Cover for the front, top and sides of a mains-powered bench pump. Origin: panel's foot, mid-width; x right, y back, z up. The panel leans back 14°; (u, v) run across and up it.
- Steel sides outside it: inner faces at x ±96.4 at the foot, leaning in 2.2°. M3 screws at (y, z) = (43, 11) into knurled inserts 3 long, set hot in 4 mm holes in the cover, and (262, 118) into tapped ears inside.
- Pump head, 88 wide: vertical face at y −2, shaft at x −29.5, z 51. A 24 mm coupling and two 8.1 mm spacers pass through, the spacers ±31.75 sideways, 12.7 lower. Foam gasket, 1.5 squeezed to 1.
- Control board 14 behind the panel, six screws.
- Panel openings: display 71 × 24 at (−26.5, 137); four 11.5 mm keys, 15.2 apart, about (58, 81.5); rocker 19.2 × 12.9 at (58, 35.5); encoder bush 7 at (58, 137). A 0.5 mm film on top.
- Flame-retardant, wiped with ethanol; 3,000 a year.

A leaning panel, a vertical head face and screw posts in one drip-tight skin call for a moulding. At 3,000 a year it should repay its tool. ABS V0 gives the flame rating.

The wall is 3 mm, and the mould opens square to the panel. The panel's openings, the board's posts and the holes for coupling and spacers all run that way and need no slides. Only the four side holes are drilled.

A boss 108 mm wide brings a vertical face out through the panel for the 88 mm head. The coupling gets a 27 mm hole and the spacers 10 mm each, so the spacers, not the plastic, carry the head. A recess 1 mm deep takes the gasket, and another protects the film's edge.

Six posts, 6.2 mm across, end 14 mm behind the panel, with 2.35 mm holes for thread-forming screws. At each side screw a land 0.4 mm high fills most of the 0.5 mm gap to the steel, so that tightening doesn't bow the wall.

The part in FreeCAD (millimetres):

```python
"""Case. Here z = 0 lies 4 mm below the panel's foot."""

import FreeCAD as App
import Part
from FreeCAD import Vector
from math import cos, radians, sin, tan

DRAFT = 0.6
BOTH = (1, -1)
FLOOR, TOP, WALL = 4, 170, 3
SLOPE, LEAN = 14, 2.2  # of the front and of the sides
TOP_HALF, FRONT_HALF, FACET_Y = 89.5, 91.5, 24
RIDGE_HALF, RIDGE_H, RIDGE_Y = 66, 4, 55
CASE_RIM = [(FACET_Y, FLOOR), (FACET_Y, 8), (62, 8), (272, 108), (272, 143), (255, TOP), (255, TOP + RIDGE_H)]  # (y, z); the lower edge lies behind the steel sides
BOSS_HALF, BOSS_TOP, BOSS_Y = 54, 112, -2
HEAD_X, HEAD_Z = -29.5, 55
PANEL = App.Placement(Vector(0, 0, FLOOR), App.Rotation(Vector(1, 0, 0), 90 - SLOPE))
PANEL_OUT = Vector(0, -cos(radians(SLOPE)), sin(radians(SLOPE)))
HEAD = App.Placement(Vector(HEAD_X, BOSS_Y, HEAD_Z), App.Rotation(Vector(1, 0, 0), 90))
FILM_HALF, FILM_LOW, FILM_HIGH, FILM_STEP = 81.5, 16, 160.5, (33, 120.5)
RECESS, FILM_T = 1, 0.5
DISPLAY_AT = (-26.5, 137)
WINDOW = (77, 27)
BEZEL = (71, 24)
BOARD_W = -14
DIAL_AT = (58, 137)
ENCODER_H, RING_GAP = 6.5, 1.2  # an O-ring of 1.5 seals the encoder's bush
KEYPAD_AT = (DIAL_AT[0], 81.5)
KEY = 11.5
KEYS = [(-a * 7.6, b * 7.6) for b in BOTH for a in BOTH]
KEYS_AT = [(KEYPAD_AT[0] + x, KEYPAD_AT[1] + y) for x, y in KEYS]
ROCKER_AT = (DIAL_AT[0], 35.5)
ROCKER_HOLE = (19.2, 12.9)
CONTROL_HOLES = [(-73, 137), (26, 137), (75, 153), (41, 103), (75, 103), (58, 59.5)]
LAND_W, LAND_H = 12, 0.4  # on the case, under each side screw
SIDE_SCREWS, SIDE_HOLES = [(43, 15), (262, 122)], [4, 3.4]
COUPLING_D = 24
GASKET_SEAT = 1
MOUNT_HOLES = [(a * 31.75, -12.7) for a in BOTH]


def half_width(z):
    """Of the case's leaning sides."""
    return TOP_HALF + (TOP - z) * tan(radians(LEAN))


def rounded_wire(points, radii):
    """A closed outline in XY, each corner rounded by its own radius (0 leaves it sharp)."""
    points = [Vector(x, y, 0) for x, y in points]
    corners = []
    for i, (p, r) in enumerate(zip(points, radii)):
        u = (points[i - 1] - p).normalize()
        v = (points[(i + 1) % len(points)] - p).normalize()
        half = u.getAngle(v) / 2
        reach = r / tan(half)
        middle = p + (u + v).normalize() * (r / sin(half) - r)
        corners.append((p + u * reach, middle, p + v * reach))
    edges = []
    for i, (start, middle, end) in enumerate(corners):
        edges.append(Part.LineSegment(corners[i - 1][2], start).toShape())
        if radii[i]:
            edges.append(Part.Arc(start, middle, end).toShape())
    return Part.Wire(edges)


def rectangle(x0, y0, x1, y1, r=0):
    return rounded_wire([(x0, y0), (x1, y0), (x1, y1), (x0, y1)], [r] * 4)


def prism(outline, grow, z0, z1, taper, on):
    """An outline at z0, drawn out to z1; it narrows on the way by its draft."""
    end = grow - abs(z1 - z0) * tan(radians(taper))
    wires = [outline(grow).translated(Vector(0, 0, z0)), outline(end).translated(Vector(0, 0, z1))]
    return Part.makeLoft(wires, True, True).transformed(on.toMatrix())


def pins(places, d, z0, z1):
    """Round bosses or holes in the panel, d across at z0."""
    height = abs(z1 - z0)
    r1 = d / 2 - height * tan(radians(DRAFT))
    return [
        Part.makeCone(d / 2, r1, height, Vector(x, y, z0), Vector(0, 0, z1 - z0)).transformed(PANEL.toMatrix())
        for x, y in places
    ]


def pocket(place, length, width, depth, r=0):
    """A rectangle sunk into the panel."""
    x, y = place
    wire = rectangle(x - length / 2, y - width / 2, x + length / 2, y + width / 2, r)
    return Part.Face(wire).extrude(Vector(0, 0, -depth)).transformed(PANEL.toMatrix())


def trim(shape, point, normal):
    """Takes off all that lies in front of a plane."""
    room = Part.makeBox(1000, 1000, 500, Vector(-500, -500, 0))
    return shape.cut(room.transformed(App.Placement(point, App.Rotation(Vector(0, 0, 1), normal)).toMatrix()))


def case_form(inset):
    """The body of the case, outside (0) or inside its wall; both run on below and behind."""
    low, high = FLOOR - 10, TOP - inset
    wide, narrow = half_width(low) - inset, half_width(high) - inset
    section = rounded_wire([(-wide, low), (wide, low), (narrow, high), (-narrow, high)], [0, 0, 3.5 - inset, 3.5 - inset])
    upright = App.Placement(Vector(0, -10, 0), App.Rotation(Vector(1, 0, 0), 90))
    form = Part.Face(section.transformed(upright.toMatrix())).extrude(Vector(0, 300, 0))
    form = trim(form, PANEL.multVec(Vector(0, 0, -inset)), PANEL_OUT)
    for a in BOTH:  # a narrow facet runs from each side to the front
        toe, heel = Vector(a * FRONT_HALF, 0, FLOOR), Vector(a * half_width(FLOOR), FACET_Y, FLOOR)
        peak = PANEL.multVec(Vector(a * (TOP_HALF - 0.5), FILM_HIGH, 0))
        normal = ((heel - toe).cross(peak - toe) * a).normalize()
        form = trim(form, toe - normal * inset, normal)
    if not inset:
        front = [
            e for e in form.Edges
            if abs((e.CenterOfMass - PANEL.Base).dot(PANEL_OUT)) < 1e-4 and e.CenterOfMass.z > FLOOR
        ]
        form = form.makeFillet(1.5, front)

    half, y = RIDGE_HALF + RIDGE_H - inset / 2, RIDGE_Y + inset / 2
    foot = rectangle(-half, y, half, y + 260, 12)
    crest = rectangle(-half + RIDGE_H, y + RIDGE_H, half - RIDGE_H, y + 260 - RIDGE_H, 12 - RIDGE_H)
    ridge = Part.makeLoft([foot.translated(Vector(0, 0, high)), crest.translated(Vector(0, 0, high + RIDGE_H))], True, True)

    wires = []
    for depth, grow in ((inset, 0), (36, 4)):
        half, top, r = BOSS_HALF - inset + grow, BOSS_TOP - HEAD_Z - inset + grow, 9 - inset + grow
        bottom = top - 130 - grow
        wire = rounded_wire([(-half, bottom), (half, bottom), (half, top), (-half, top)], [0, 0, r, r])
        wires.append(wire.translated(Vector(0, 0, -depth)))
    boss = Part.makeLoft(wires, True, True).transformed(HEAD.toMatrix())
    if not inset:
        rim = [e for e in boss.Edges if abs(e.CenterOfMass.y - BOSS_Y) < 1e-4 and e.CenterOfMass.z > 0]
        boss = boss.makeFillet(2.5, rim)
    return form.fuse(ridge).removeSplitter().fuse(boss).removeSplitter()


def beyond_case():
    """All that lies below and behind the rim of the case."""
    outline = [(-200, FLOOR), *CASE_RIM, (255, 400), (500, 400), (500, -200), (-200, -200), (-200, FLOOR)]
    return Part.Face(Part.makePolygon([Vector(-200, y, z) for y, z in outline])).extrude(Vector(400, 0, 0))


def film_outline(grow=0):
    right, low, high = FILM_HALF + grow, FILM_LOW - grow, FILM_HIGH + grow
    x, y = (v - grow for v in FILM_STEP)
    points = [(x, low), (right, low), (right, high), (-right, high), (-right, y), (x, y)]
    return rounded_wire(points, [3 + grow] * 5 + [14 - grow])


def gasket_outline(grow=0):
    points = [Vector(x, y, 0) for x, y in (*MOUNT_HOLES, (0, 11), MOUNT_HOLES[0])]
    return Part.Face(Part.makePolygon(points)).makeOffset2D(9 + grow).Wires[0]


def side_screws(out=0):
    """Places on the sides of the case, front and rear in turn; z points outward, and x back along the mould's pull."""
    places = []
    for a in BOTH:
        normal = Vector(a, 0, tan(radians(LEAN))).normalize()
        back = PANEL_OUT * -1
        turn = App.Rotation(back, normal.cross(back), normal, "ZXY")
        for y, z in SIDE_SCREWS:
            places.append(App.Placement(Vector(a * half_width(z), y, z) + normal * out, turn))
    return places


drilled = True

land = Part.makeBox(60, LAND_W, 1, Vector(-LAND_W / 2, -LAND_W / 2, -1))
case = case_form(0).fuse([land.transformed(place.toMatrix()) for place in side_screws(LAND_H)])
case = case.cut(case_form(WALL)).cut(beyond_case()).removeSplitter()

case = case.fuse(pins(CONTROL_HOLES, 6.2, 1 - WALL, BOARD_W))
case = case.cut(pins(CONTROL_HOLES, 2.35, BOARD_W, -WALL))
case = case.fuse(pins([DIAL_AT], 11, 1 - WALL, BOARD_W + ENCODER_H + RING_GAP))
case = case.cut(pins([DIAL_AT], 7.6, 0, BOARD_W))
case = case.cut(prism(gasket_outline, 0.3, -GASKET_SEAT, 1, -20, HEAD))
case = case.cut(prism(film_outline, 0.3, -RECESS, 1, -10, PANEL))
case = case.cut(pocket(DISPLAY_AT, WINDOW[0] + 0.4, WINDOW[1] + 0.4, RECESS + FILM_T, 2))

openings = [pocket(DISPLAY_AT, BEZEL[0] + 0.6, BEZEL[1] + 0.6, WALL)]
openings += [pocket(place, KEY + 0.6, KEY + 0.6, WALL, 1.3) for place in KEYS_AT]
openings.append(pocket(ROCKER_AT, *ROCKER_HOLE, WALL))
case = case.cut(openings)

for (x, y), d in (((0, 0), COUPLING_D + 3), *((p, 10) for p in MOUNT_HOLES)):  # for the coupling and the spacers
    centre = HEAD.multVec(Vector(x, y, -WALL / 2))
    case = case.cut(Part.makeCylinder(d / 2, 12, centre - PANEL_OUT * 6, PANEL_OUT))
if drilled:
    for place, d in zip(side_screws(), SIDE_HOLES * 2):
        case = case.cut(Part.makeCylinder(d / 2, 12, Vector(0, 0, -6)).transformed(place.toMatrix()))

result = case.removeSplitter()
Part.show(result)
```
